Four of these hold a servo motor together lengthwise: 20,000 a year.

- Datum: the seat under the head, on an aluminium rear shield.
- From there the screw passes 5.7 mm of shield through a 3.4 mm hole, then 145 mm of aluminium housing through a 3.5 mm hole.
- At 150.7 mm it enters an M3 x 0.5 thread in a cast aluminium flange, with 4.7 mm of full thread.
- The seat is a milled slot 6 mm wide; a hex key comes from behind.
- The aluminium thread allows 0.7 N m of tightening.
- The joints carry 4 N m by friction at a radius of about 25 mm.
- In service the aluminium runs some 60 K warmer than at assembly; coolant splash reaches the heads.

At 0.7 N m an M3 screw pulls about 1,170 N, and four give 4.7 kN. With friction of 0.15 at 25 mm that holds 17.6 N m, well over the 4 asked.

- Length 155 mm puts 4.3 mm into the flange's 4.7 mm of full thread, so the tip does not bottom. This holds only with the length kept to ±0.2 mm: housing and seat add ±0.05 mm each, so 4.0 to 4.6 mm goes in. At the usual ±0.5 mm a long screw could jam at the end of the thread before it clamps. So the program gives the ±0.2 mm beside the length.
- The shank is 2.68 mm, the wire on which the M3 thread is rolled. The blank is cold-headed, so nothing is cut from this long, thin part.
- The slim shank also works as a spring. Aluminium outgrows it by 11e-6 × 60 × 151 = 0.10 mm, which adds some 760 N. The thread section then sees about 1,930 / 5.03 = 384 MPa, which hardened 23MnB4 carries easily.
- The head is 5.5 mm across, inside the 6 mm slot, with a 2.5 mm hex socket.
- Only the last 10 mm are threaded.
- The screw is zinc plated, 5 µm thick and passivated, because a head that is only blackened would rust in the coolant splash. The coat adds 4 × 5 = 20 µm to the thread's pitch diameter, just what a 6g thread leaves free. Plating gathers at the ends of so long a screw, so the thread must still pass a 6h ring gauge afterwards. The steel is tempered to class 8.8, not hard enough for the plating's hydrogen to make it brittle.

The part in FreeCAD (millimetres):

```python
"""Tie screw, class 8.8, zinc plated 5 µm thick and passivated; thread 6g before plating, within 6h after."""

import math

import FreeCAD as App
import Part
from FreeCAD import Vector

TIE_L = 155  # +-0.2, or a long screw jams at the end of the flange's thread
TIE_WIRE, TIE_THREAD_L = 2.68, 10  # the tie screw's shank is the blank of its rolled M3 thread


def half_section(*points):
    """A profile of (radius, z) to revolve."""
    corners = [Vector(r, 0, z) for r, z in points]
    return Part.Face(Part.makePolygon(corners + corners[:1]))


CAP_HEADS = {2: (3.8, 1.5, 1.1), 2.5: (4.5, 2, 1.4), 3: (5.5, 2.5, 1.6)}  # head, key, depth of the socket


def cap_head(d):
    r = CAP_HEADS[d][0] / 2
    return [(r, 0), (r, 0.9 * d), (r - 0.09 * d, d), (0, d)]


def cap_screw(d, length, shank=None):
    _, key, depth = CAP_HEADS[d]
    section = half_section((0, -length), (0.38 * d, -length), (d / 2, 0.12 * d - length), *(shank or [(d / 2, 0)]), *cap_head(d))
    screw = section.revolve(Vector(0, 0, 0), Vector(0, 0, 1), 360)
    r = key / 2 / math.cos(math.radians(30))
    corners = [Vector(r * math.cos(math.radians(60 * k)), r * math.sin(math.radians(60 * k)), d) for k in range(6)]
    socket = Part.Face(Part.makePolygon(corners + corners[:1])).extrude(Vector(0, 0, -depth))
    return screw.cut(socket)


run_out = TIE_THREAD_L - TIE_L

result = cap_screw(3, TIE_L, [(1.5, run_out), (TIE_WIRE / 2, run_out), (TIE_WIRE / 2, 0)])
Part.show(result)
```
